Each suspension beam of a small rover swings on a shaft in two ball bearings. This piece keeps the bearings' outer rings apart inside the housing.

- Housing bore: 52 mm, the same as the bearings' seats.
- Bearings: 25 x 52 x 15 mm. Their outer rings are about 45 mm across inside.
- Distance between the bearings: 72 mm, set by a spacer on the shaft that turns with the inner rings and is 31 mm across.
- The piece goes in from the inboard end after the first bearing, and must come out again for service.
- Load: up to 230 N along the axis, when the rover stands across a 20° slope. Swing is ±20° and slow.
- A shaft seal keeps dust out; the bearings hold their own grease.
- Quantity: four a year.

A plain tube does this. It is turned from 6061-T6 tube, parted off and faced to 72 mm, the same length as the spacer between the inner rings. If it were the longer of the two, clamping the inner rings would load the balls sideways.

The outside is 51.8 mm, 0.2 mm under the bore, so it slides in by hand and doesn't disturb the bearings' seats. The 46 mm bore leaves a 2.9 mm wall that touches only the outer rings and stays 7.5 mm clear of the turning spacer. Inside its chamfers the end face is 292 mm², so 230 N is only 0.8 MPa and steel would add nothing but mass. Chamfers of 0.5 mm at the ends help it past the edges in the bore. It is left bare, as it sits behind a seal.

The part in CadQuery (millimetres):

```python
"""Pivot outer spacer."""

import cadquery as cq

LEAD_IN = 0.5
B6205_OD = 52
PIVOT_SPAN = 72

result = (
    cq.Workplane("XY")
    .circle((B6205_OD - 0.2) / 2)
    .circle(46 / 2)
    .extrude(PIVOT_SPAN)
    .edges("%CIRCLE")
    .chamfer(LEAD_IN)
)
```
